This is the inboard half of a toy robot's left foot, closed against an outer half at an upright seam. From the seam, the floor and the ankle's axis 27.5 mm up, it meets: a 5 mm leg peg on that axis, its 7.6 mm shoulder 16.2 mm inboard; a 24 mm wheel, 16 mm behind and 12 mm up, lying 5.8 to 10.5 mm inboard; a toe roller 8 mm wide on a 2 × 14 mm pin, 43.8 mm ahead and 3.75 mm up; a gear case with 3 mm pegs 13.3 mm up, 0.3 and 22.3 mm ahead, on faces 5.5 and 8.7 mm inboard; a 2.4 mm link in the seam, pivoting 12 mm ahead; two 0.9 mm leads from above, 6.1 mm ahead and 6.6 mm inboard; and 2.3 mm screws 51.2 mm ahead at 6.3 mm, 32 mm behind at 15.5 mm, and at the link's pivot. It takes a sideways push of 20 N, and 200,000 are needed a year.

Nearly everything in the foot is trapped between its two halves, so this half is mostly seats. Moulded ABS forms them in one pull, square to the seam.

The wall is about 1.4 mm thick and the sole stands 1.5 mm off the floor. Windows in the sole let wheel, gear case and roller through; the wheel's leaves 0.8 mm beside it. Their sides lean 3°, where the mould's halves shut.

A boss, 8.4 mm across, takes the ankle peg in a 5.2 mm hole. Its flat face ends 0.2 mm short of the leg's shoulder. A push toward the other foot lands there: 20 N on some 19 mm² is about 1 MPa.

Two sockets of 3.05 mm hold the gear case by its pegs, so the drive needs no screws to the foot. A blind 2.1 mm hole keeps the roller's pin. The three screws go in from this side, with their heads sunk in 4.9 mm wells and out of sight between the feet. A slot in the top passes the leads, and a 0.9 mm tongue locates the seam.

The part in CadQuery (millimetres):

```python
"""Left foot inner.

The seam is the plane XY, and inboard is -Z. X runs from toe to heel and is 0 at the link's pivot, 12 ahead of the ankle's axis; Y runs up from the floor.
"""

import math
import cadquery as cq


def oblong(x0, x1, y0, y1):
    return [(x0, y0), (x1, y0), (x1, y1), (x0, y1)]


def polar(centre, radius, angle):
    return centre[0] + radius * math.cos(math.radians(angle)), centre[1] + radius * math.sin(math.radians(angle))


def slope(angle):
    return math.tan(math.radians(angle))


WALL = 1.4
RIB = 1
DRAFT = 1
LEAN = 1.5
PIN_DRAFT = 0.6
FINE = 0.05
CORNER = WALL / 2
SHUT_LEAN = 3
LIP_LAND, LIP_HIGH, PLAY = 0.65, 0.9, 0.1  # stepped lip at the seams
LINE_WIDE, LINE_DEEP = 0.6, 0.35
CLEAR = 2.5
WELL = 4.9
WELL_WALL = 1
HIP_Y = 12
LINK_Y, ANKLE_Z = 0, 27.5
PIVOT_HOLE, PIVOT_SLEEVE, ANKLE_BOSS = 5.2, 7.6, 8.4
WIRE_WAY = 3.4
WIRE_SLOT = (5.9, 6.6)
LINK_GAP = 1.4
# level ribs, outside and inside: (y, from x, to x, above the seam, below it)
FOOT = [(1.5, -43.3, 48.5, 23.3, 17.4), (10, -43.2, 48.5, 23.6, 17.6), (17, -40.3, 47.8, 23, 17.2), (22, -34.9, 44.6, 21.4, 15.7),
        (25.3, -26, 39.5, 19.2, 13.9), (26.8, -11.5, 36.7, 17.8, 13), (30.5, -4.7, 31.6, 15.3, 11.5), (34, 0, 27, 13, 9.5)]
FOOT_INSIDE = [(2.9, -41.9, 47.1, 21.9, 16), (10, -41.8, 47.1, 22.2, 16.2), (16.4, -39, 46.4, 21.6, 15.8), (21, -34.1, 43.7, 20.3, 14.6),
               (24, -25.6, 38.8, 18.4, 13), (25.4, -11, 36.2, 17.1, 12.1), (29.4, -4, 30.9, 14.3, 10.4), (32.6, 0.4, 26.5, 12.2, 8.6)]
FULL = (0.78, 0.95)  # 0.55 is a quarter ellipse, 0.9 nearly square (start and end of a rib)
TOE_CAP = [(-50, 2.6), (-50, 17.6), (-37, 17.4), (-34, 18.6), (-28, 17), (-24, 16.3), (-20, 13.3), (-6, 12.3), (-1, 2.6)]
TOE_CAP_RISE, TOE_ROOM = 0.6, [(-50, 2.6), (-50, 17), (-30, 16.8), (-20, 12.8), (-6, 11.8), (-2, 2.6)]
WELT, TOE_LINE = [(-51, 2.3), (-51, 5.2), (-3, 5.2), (-2, 2.3)], [(-50, 13.4), (-34, 13), (-23, 10.3)]
HEEL_CAP = [(38, 2.6), (37, 13), (42, 14), (54, 14), (54, 2.6)]
FOOT_SCREWS = [(-39.2, 6.3), (44, 15.5)]
MODULE = 0.5
PINION = 9
SPUR = 36
LAST_PINION = 11
OUTPUT = 33
SHAFT_HOLE = 2.1
PIN_LONG = 14
HUB = 4.4
WHEEL = 24
WHEEL_WIDE = 4.7
WHEEL_AT = 8.3
DRIVE_OFFSET, AXLE_AT, MOTOR_Z = 2.5, (28, WHEEL / 2), 13.3
SPUR_AT = polar(AXLE_AT, MODULE * (LAST_PINION + OUTPUT) / 2, 132)
CROWN_AT = (SPUR_AT[0] - math.sqrt((MODULE * (PINION + SPUR) / 2) ** 2 - (SPUR_AT[1] - MOTOR_Z) ** 2), MOTOR_Z)
MOTOR_Y = CROWN_AT[0] - 13
MOTOR_ROUND = 20
CASE_HALF = 8
CASE_WALL = 1.1
CASE_PIN = 3
CASE_PINS = [(*CROWN_AT, CASE_HALF), (MOTOR_Y - 9, MOTOR_Z, MOTOR_ROUND / 2 + PLAY + CASE_WALL)]
ROLLER, ROLLER_WIDE, ROLLER_Y = 7.5, 8, -31.8
ROLLER_AT = (ROLLER_Y, ROLLER / 2)
ANKLE = (HIP_Y, ANKLE_Z)
LINK_FOOT = (LINK_Y, ANKLE_Z)
ANKLE_SHOULDER = 16.2
ANKLE_FACE = ANKLE_SHOULDER - 2 * PLAY
ANKLE_TIP = CASE_HALF + 0.6 - DRIVE_OFFSET + 3.5


def course(ribs):
    """Ribs at fine, even steps on curves that never overshoot the given ones."""
    pairs = list(zip(ribs, ribs[1:]))
    steps = [max(math.hypot(q[1] - p[1], q[0] - p[0]), math.hypot(q[2] - p[2], q[0] - p[0]), abs(p[3] - q[3]), abs(p[4] - q[4])) for p, q in pairs]
    rates = [[(v - u) / h for u, v in zip(p, q)] for (p, q), h in zip(pairs, steps)]
    slopes = [rates[0], *([2 * u * v / (u + v) if u * v > 0 else 0 for u, v in zip(p, q)] for p, q in zip(rates, rates[1:])), rates[-1]]
    fine = []
    for k, h in enumerate(steps):
        count = round(h / FINE)
        for t in (n / count for n in range(count)):
            fine.append([(1 + 2 * t) * (1 - t) ** 2 * a + t * (1 - t) ** 2 * h * p + t * t * (3 - 2 * t) * b + t * t * (t - 1) * h * q
                         for a, b, p, q in zip(*ribs[k:k + 2], *slopes[k:k + 2])])
    return [*fine, ribs[-1]]


def rolled(grow, rail):
    """Where a ball of that radius stops, outside or inside a rail of (outward, aside) points."""
    sign = math.copysign(1, grow)
    return sign * max(sign * out + math.sqrt(max(grow ** 2 - aside ** 2, 0)) for out, aside in rail if abs(aside) <= abs(grow) + 0.0001)


def lofted(grow, floor):
    """The foot, lofted through its ribs and grown all round, with a little to trim off at the seam.
    Its sections are closer toward its ends. Each is two curves, from the ends of a rib to the crest."""
    ribs, sunk = FOOT, floor + 0.2
    if grow < 0:
        ribs = [tuple(a + (a - b) * grow / WALL for a, b in zip(*both)) for both in zip(FOOT, FOOT_INSIDE)]
        grow = 0
    fine, reach = course(ribs), round(12 * grow / FINE)
    count, sections = 3 * len(ribs) + 3, []
    for place in (-math.cos(math.pi * n / (count - 1)) for n in range(count)):
        k = round((len(fine) - 1) * (place + 1) / 2)
        y, near = fine[k][0], fine[max(k - reach, 0):k + reach + 1]
        start = rolled(-grow, [(rib[1], rib[0] - y) for rib in near])
        end = rolled(grow, [(rib[2], rib[0] - y) for rib in near])
        high = rolled(grow, [(rib[4], rib[0] - y) for rib in near])
        crest, curves = (start + end) / 2, []
        for foot, full in zip((start, end), FULL):
            half, rise = crest - foot, full * (high + sunk)
            poles = [(foot, -sunk), (foot + math.copysign(slope(LEAN) * rise, half), rise - sunk), (crest - half * full, high), (crest, high)]
            curves.append([cq.Vector(x, y + grow * place ** 5 - slope(LEAN) * place * h, -h) for x, h in poles])
        a, b = curves
        sections.append(cq.Wire.assembleEdges([cq.Edge.makeBezier(a), cq.Edge.makeBezier(b[::-1]), cq.Edge.makeLine(b[0], a[0])]))
    return cq.Workplane(obj=cq.Solid.makeLoft(sections))


def body(grow=0, floor=0):
    """The foot, grown all round. It stands on the seam, or floor beyond it."""
    return lofted(grow, floor).cut(cq.Workplane("XY", origin=(0, 0, floor)).box(300, 300, 10, centered=(True, True, False)))


def height(shape, x, y):
    """How far a shape stands from the seam at that place."""
    line = cq.Edge.makeLine(cq.Vector(x, y, -50), cq.Vector(x, y, 50))
    return max((-spot.Z for spot in line.intersect(shape.val()).Vertices()), default=0)


def prism(outline, low=-4, high=46, draft=DRAFT, grow=0, level=0):
    """An outline, true at level, drawn along the pull; it narrows by the draft, or widens if that is negative."""
    lines = list(zip(outline, outline[1:] + outline[:1]))
    turn = math.copysign(1, sum(a * d - b * c for (a, b), (c, d) in lines))
    normals = [cq.Vector(d - b, a - c, 0).normalized() * turn for (a, b), (c, d) in lines]
    mitres = [(m + n) * (1 / (1 + m.dot(n))) for m, n in zip(normals[-1:] + normals[:-1], normals)]

    def ring(h):
        return [cq.Vector(x, y, -h) + m * (grow - slope(draft) * (h - level)) for (x, y), m in zip(outline, mitres)]

    under, over = ring(low), ring(high)
    sides = [(under[k - 1], under[k], over[k], over[k - 1]) for k in range(len(outline))]
    faces = [cq.Face.makeFromWires(cq.Wire.makePolygon(spots, close=True)) for spots in (under, over, *sides)]
    return cq.Workplane(obj=cq.Solid.makeSolid(cq.Shell.makeShell(faces)))


def relief(outline, rise):
    """A plate that stands proud of the foot."""
    level = sum(height(foot, *at) for at in outline) / len(outline)
    return body(rise).intersect(prism(outline, draft=0.7, level=level))


def toe_room(grow, floor):
    """Inside the shell, the room that follows the toe cap outward and keeps the wall even."""
    return lofted(TOE_CAP_RISE - PLAY + grow, floor).intersect(prism(TOE_ROOM, low=-floor, grow=grow, level=10))


def stroke(path):
    """The outline of a panel line."""
    return [(x, y - LINE_WIDE / 2) for x, y in path] + [(x, y + LINE_WIDE / 2) for x, y in path[::-1]]


def post(at, d, low, high=46, draft=PIN_DRAFT):
    """A round post along the pull, d across at low; it widens toward high."""
    long = abs(high - low)
    return cq.Workplane(obj=cq.Solid.makeCone(d / 2, d / 2 + long * slope(draft), long, cq.Vector(*at, -low), cq.Vector(0, 0, low - high)))


def spun(profile, at):
    """A profile of (radius, height) turned about the pull."""
    return cq.Workplane("XZ").polyline([(r, -h) for r, h in profile]).close().revolve(360, (0, 0, 0), (0, 1, 0)).translate((*at, 0))


def screw_hole(at, seat=0):
    """A screw's hole, counterbored from outside."""
    return spun([(0, seat - 2), (CLEAR / 2, seat - 2), (CLEAR / 2, seat + WALL), (WELL / 2, seat + WALL), (WELL / 2 + 0.4, seat + 38), (0, seat + 38)], at)


def pilot_hole(at, mouth, end, d):
    """A blind hole with a lead-in and draft, d across at 4 from its mouth."""
    way = math.copysign(0.4, end - mouth)

    def radius(depth):
        return d / 2 + (4 - depth) * slope(PIN_DRAFT)

    return spun([(0, mouth - way), (d / 2 + 0.3, mouth - way), (d / 2 + 0.3, mouth), (radius(0.4), mouth + way), (radius(abs(end - mouth)), end), (0, end)], at)


def foot_notches():
    """Openings in the sole for wheels, gear case and roller, and in the top for the link and the wires."""
    shift, sole = 0.3 - DRIVE_OFFSET, FOOT[0][0]
    notches = [(oblong(AXLE_AT[0] - 9.5, AXLE_AT[0] + 9.5, sole - 2, sole + 3), WHEEL_AT + WHEEL_WIDE + 0.5 + shift),
               (oblong(CROWN_AT[0] - 8, AXLE_AT[0], sole - 1.9, sole + 2.9), CASE_HALF + shift),
               (oblong(ROLLER_Y - ROLLER / 2 - 0.5, ROLLER_Y + ROLLER / 2 + 0.5, sole - 2, sole + 3), ROLLER_WIDE / 2 + 0.3),
               (oblong(LINK_Y - 4.2, LINK_Y + 4.5, ANKLE_Z - 1, ANKLE_Z + 10), LINK_GAP),
               (oblong(WIRE_SLOT[0] - WIRE_WAY / 2, WIRE_SLOT[0] + WIRE_WAY / 2, ANKLE_Z + 1, ANKLE_Z + 9), WIRE_SLOT[1] + WIRE_WAY / 2)]
    first, *rest = [prism(outline, -2, deep, draft=SHUT_LEAN, level=deep) for outline, deep in notches]
    for notch in rest:
        first = first.union(notch)
    return first


# bosses that stay when the shell is hollowed out
seats = [((y, z), half + PLAY - DRIVE_OFFSET) for y, z, half in CASE_PINS]
keep = [*(post(at, WELL + 2 * WELL_WALL, 0) for at in FOOT_SCREWS),
        post(LINK_FOOT, WELL + 2 * WELL_WALL, LINK_GAP),
        post(ANKLE, PIVOT_SLEEVE, ANKLE_TIP, draft=DRAFT),
        post(ROLLER_AT, HUB - 0.2, ROLLER_WIDE / 2 + 0.3),
        *(post(at, CASE_PIN + 2 * RIB, face, draft=DRAFT) for at, face in seats)]

# The ankle's boss ends in a flat thrust face, against the shoulder of the leg's peg.
foot = body()
shell = (
    foot
    .union(relief(TOE_CAP, TOE_CAP_RISE))
    .union(relief(HEEL_CAP, 0.7))
    .union(relief(WELT, 1.1))
    .union(post(ANKLE, ANKLE_BOSS, ANKLE_FACE, 6, draft=DRAFT))
)
toe_line = prism(stroke(TOE_LINE), low=-1, draft=-PIN_DRAFT, level=2).cut(body(TOE_CAP_RISE - LINE_DEEP, 2))
shell = shell.cut(toe_line)

# the tongue of the stepped lip
inset = LIP_LAND + PLAY
tongue, toe_tongue = [
    cq.Workplane(obj=cq.Solid.extrudeLinear(shape.faces(">Z").val(), cq.Vector(0, 0, LIP_HIGH)))
    for shape in (body(-inset), toe_room(-inset, 0))
]
shell = shell.union(tongue.union(toe_tongue))

# the room inside, and the openings
inside = body(-WALL, WALL).faces("<Y").edges("not >Z").fillet(CORNER)
room = inside.union(toe_room(-WALL, WALL))
notches = foot_notches()
for boss in keep:
    room = room.cut(boss)
    notches = notches.cut(boss)
shell = shell.cut(room).cut(notches)

holes = [*(screw_hole(at) for at in FOOT_SCREWS),
         screw_hole(LINK_FOOT, LINK_GAP),
         pilot_hole(ANKLE, ANKLE_FACE, ANKLE_TIP - 0.5, PIVOT_HOLE),
         pilot_hole(ROLLER_AT, ROLLER_WIDE / 2 + 0.3, PIN_LONG / 2 + PLAY, SHAFT_HOLE),
         *(pilot_hole(at, face, height(inside, *at) - 0.2, CASE_PIN + PLAY / 2) for at, face in seats)]
for hole in holes:
    shell = shell.cut(hole)

result = shell
```
